- Splits a fire cannon's water between two nozzles, and carries the barrel as it tilts from 30° to 70°.
- Datum: tilt axis and the barrel's middle plane.
- Inlet: a hollow shaft of 60 mm bore on the tilt axis, its flange face 40 mm to one side; 67.9 mm pilot 3 mm long, six M6 on 97 mm, one 6 mm dowel on the same circle.
- Spray nozzle: face 125 mm ahead, 58 mm above; bore 38, four M5 on 56 mm.
- Jet nozzle: face 125 mm ahead, 50 mm below; bore 48, four M6 on 72 mm.
- A tube of 96 mm bore fits round the jet outlet for 28 mm, held by four radial M6 screws.
- Must drain through a ¼-inch valve at any tilt.
- Loads: 10 bar; 970 N from the jet, 630 N from the spray; 155 N m through the inlet.
- 60 a year.

Two curved passages from one hub cannot be drilled without sharp corners, so the body is sand cast in A356 round a core, then machined at its faces. At 60 a year a pattern is affordable and a steel die is not.

It parts on the barrel's middle plane, with 1.5° of draft on the hub. The branches bend on a 45 mm radius to spare pressure. Their walls are 7 mm: at 10 bar the larger sees only 1 × 24 / 7 = 3.4 MPa, so sound pouring sets the wall, not strength.

The inlet face has a 68 mm recess for the pilot, an O-ring groove, and the dowel hole that carries the tilt torque. Both nozzle faces have O-ring recesses. A 95.6 mm spigot locates the tube.

The O-ring groove lies outside the recess, behind a wall 2.5 mm thick. A groove that opened into the recess would widen it to 77.4 mm for its first 2.8 mm, and leave the 3 mm pilot a hold of 0.2 mm, less than its 0.5 mm chamfer. Behind its own wall it leaves the pilot 2.5 mm of guide, which centres the shaft. It takes a 73 × 3.5 mm ring, the size that the robot's pipe flanges use.

The drain boss points straight down at 50°, the middle of the tilt, so it is never more than 20° from the hub's lowest point. The jet branch has its knee 95 mm ahead of the tilt axis, so it leaves the hub 28° below the barrel's line, and runs back to the hub even with the barrel at 30°. With its knee at 52 mm the branch would leave at 44°: at 30° it would fall 14° away from the hub, and its bend would keep a puddle 5 mm deep. The branch passes 3.9 mm from the end of one inlet screw's hole. Even a wall that thin all round would see only 1 × 24 / 3.9 = 6.2 MPa at 10 bar.

CAD program (CadQuery, mm):

```python
"""Outlet body."""

from math import atan2, cos, radians, sin, tan
import cadquery as cq

PITCH = {3: 0.5, 4: 0.7, 5: 0.8, 6: 1, 8: 1.25, 10: 1.5, 12: 1.75, 16: 2}  # ISO 261 coarse
CORD, GROOVE_W, GROOVE_DEPTH = 3.5, 4.7, 2.8  # ISO 3601 O-rings


def polar(radius, angle, centre=(0, 0)):
    return centre[0] + radius * cos(radians(angle)), centre[1] + radius * sin(radians(angle))


def ring(pcd, count, start=0):
    return [polar(pcd / 2, start + 360 * k / count) for k in range(count)]


DOWEL_D = 6
DOWEL_L = 16
BORE = 60
TAP_THREAD = 13.16
TAP_DRILL = 11.8
DRAFT = 1.5
TILT_RANGE = (30, 70)
TILT_MIDDLE = sum(TILT_RANGE) / 2
HUB_FACE = 40
TRUNNION_SCREWS = ring(97, 6, 10)
HUB_THREAD = 12
DOWEL_AT = polar(48.5, 160)  # carries the tilt torque into the outlet body
SPRAY_H, JET_H, HUB_R, SPRAY_FACE, JET_FACE, JET_SPIGOT = 58, -50, 57, 125, 125, 28
SPRAY_BOSS = 66
SPRAY_BORE = 38
JET_BORE = 48
HUB_DRAIN_R, HUB_DRAIN_D, HUB_DRAIN_THREAD = 66, 26, 13  # lowest in the middle of the tilt
SPRAY_SCREWS, JET_SCREWS, TUBE_SCREW_ANGLES = ring(56, 4, 45), ring(72, 4), (45, 135, 225, 315)
TUBE_D = 100
TUBE_WALL = 2


def about_y(points):
    """A round piece about the hub's axis. A third value rounds that corner."""
    flat = [p[:2] for p in points]
    sketch = cq.Sketch().polygon(flat + flat[:1])
    for x, y, radius in (p for p in points if len(p) > 2):
        sketch = sketch.vertices(cq.selectors.NearestToPointSelector((x, y, 0))).fillet(radius).reset()
    return cq.Workplane("XY").placeSketch(sketch).revolve(360, (0, 0, 0), (0, 1, 0))


def turned(plane, points):
    """A round piece about the plane's y, from half its section as (diameter, z)."""
    return cq.Workplane(plane).polyline([(d / 2, z) for d, z in points]).close().revolve(360, (0, 0, 0), (0, 1, 0))


def drill(part, plane, points, d, depth):
    return part.cut(cq.Workplane(plane).pushPoints(points).circle(d / 2).extrude(-depth))


def tap(part, plane, points, size, depth):
    """Blind threads, drilled three pitches deeper."""
    part = drill(part, plane, points, size - PITCH[size], depth + 3 * PITCH[size])
    return drill(part, plane, points, size, depth)


def lean(height):
    """What the draft adds at the parting, for a wall of this height."""
    return abs(height) * tan(radians(DRAFT))


def branch(height, knee, end, radius=45):
    """The middle line of one outlet, from the hub to its face."""
    angle = atan2(height, knee)
    setback = radius * tan(abs(angle) / 2)
    return (
        cq.Workplane("XZ")
        .lineTo(knee - setback * cos(angle), height - setback * sin(angle))
        .tangentArcPoint((knee + setback, height), relative=False)
        .lineTo(end, height)
    )


def tube_along(height, knee, end, d):
    start = cq.Plane(origin=(0, 0, 0), xDir=(0, 1, 0), normal=(knee, 0, height))
    return cq.Workplane(start).circle(d / 2).sweep(branch(height, knee, end), transition="transformed")


SPRAY_KNEE, JET_KNEE, OUTLET_BLEND = 70, 95, 4  # the jet's branch leaves at 28 degrees, so that it drains to the hub at the lowest tilt
SPRAY_SEAT = cq.Plane((SPRAY_FACE, 0, SPRAY_H), (0, 1, 0), (1, 0, 0))
JET_SEAT = cq.Plane((JET_FACE, 0, JET_H), (0, 1, 0), (1, 0, 0))
HUB_SEAT = cq.Plane((0, -HUB_FACE, 0), (sin(radians(TILT_MIDDLE)), 0, cos(radians(TILT_MIDDLE))), (0, -1, 0))
TUBE_AT, TUBE_SPIGOT_D, HUB_SEAL, HUB_PILOT, OUTLET_THREAD = JET_FACE - JET_SPIGOT, TUBE_D - 2 * TUBE_WALL - 0.4, 73, (68, 4), 14
OUTLETS = (SPRAY_SEAT, SPRAY_BORE, SPRAY_SCREWS, 5), (JET_SEAT, JET_BORE, JET_SCREWS, 6)
TUBE_SCREW_SEATS = [
    cq.Plane((JET_FACE - JET_SPIGOT / 2, *polar(TUBE_D / 2, a, (0, JET_H))), (1, 0, 0), (0, *polar(1, a)))
    for a in TUBE_SCREW_ANGLES
]
HUB_DRAIN_WAY = cq.Vector(-sin(radians(TILT_MIDDLE)), 0, -cos(radians(TILT_MIDDLE)))
HUB_DRAIN = cq.Plane(HUB_DRAIN_WAY * HUB_DRAIN_R, (0, 1, 0), HUB_DRAIN_WAY)


def about_x(points, height):
    return turned(cq.Plane((0, 0, height), (0, 0, 1), (0, 1, 0)), points)


def outlet_body():
    """The outside, parted at y = 0."""
    hub = about_y([(0, -HUB_FACE), (HUB_R - lean(HUB_FACE), -HUB_FACE), (HUB_R, 0), (HUB_R - lean(HUB_FACE), HUB_FACE, 30), (0, HUB_FACE)])
    spray_boss = about_x([(0, 88), (SPRAY_BORE + 8, 88), (SPRAY_BOSS, 104), (SPRAY_BOSS, SPRAY_FACE), (0, SPRAY_FACE)], SPRAY_H)
    # the cone behind the spigot starts inside the branch
    jet_boss = about_x(
        [(0, 52), (16, 52), (TUBE_D + 6, 82), (TUBE_D + 6, TUBE_AT), (TUBE_SPIGOT_D, TUBE_AT), (TUBE_SPIGOT_D, JET_FACE), (0, JET_FACE)],
        JET_H,
    )
    drain_boss = turned(
        cq.Plane(HUB_DRAIN.origin, HUB_DRAIN.yDir, HUB_DRAIN.xDir),
        [(0, -16), (HUB_DRAIN_D + 14, -16), (HUB_DRAIN_D, -2), (0, 0)],
    )
    return (
        hub.union(tube_along(SPRAY_H, SPRAY_KNEE, SPRAY_FACE - 10, SPRAY_BORE + 14))
        .union(tube_along(JET_H, JET_KNEE, JET_FACE - 10, JET_BORE + 14))
        .union(spray_boss)
        .union(jet_boss)
        .edges()
        .filter(lambda e: e.geomType() == "BSPLINE")
        .fillet(OUTLET_BLEND)
        .union(drain_boss)
    )


def outlet_room(part):
    """The cored waterway."""
    hub = about_y([(0, -HUB_FACE), (BORE / 2, -HUB_FACE), (BORE / 2, -28), (HUB_R - 11, -19, 10), (HUB_R - 9, HUB_FACE - 8, 24), (0, HUB_FACE - 8)])
    return (
        part.cut(hub)
        .cut(tube_along(SPRAY_H, SPRAY_KNEE, SPRAY_FACE, SPRAY_BORE))
        .cut(tube_along(JET_H, JET_KNEE, JET_FACE, JET_BORE))
    )


body = outlet_room(outlet_body())
body = drill(body, HUB_SEAT, [(0, 0)], *HUB_PILOT)
groove = [(HUB_SEAL / 2 + a, b - HUB_FACE) for a, b in ((0, 0), (GROOVE_W, 0), (GROOVE_W, GROOVE_DEPTH), (0, GROOVE_DEPTH))]
body = body.cut(about_y(groove))  # leaves the wall that centres the pilot
body = tap(body, HUB_SEAT, TRUNNION_SCREWS, 6, HUB_THREAD)
body = drill(body, HUB_SEAT, [DOWEL_AT], DOWEL_D, DOWEL_L / 2 + 2)
for seat, bore, screws, size in OUTLETS:
    body = drill(body, seat, [(0, 0)], bore + 2 + 2 * CORD, GROOVE_DEPTH)
    body = tap(body, seat, screws, size, OUTLET_THREAD)
for seat in TUBE_SCREW_SEATS:
    body = tap(body, seat, [(0, 0)], 6, OUTLET_THREAD)
body = drill(body, HUB_DRAIN, [(0, 0)], TAP_DRILL, HUB_DRAIN_R / 2)
body = drill(body, HUB_DRAIN, [(0, 0)], TAP_THREAD, HUB_DRAIN_THREAD)

result = body
```
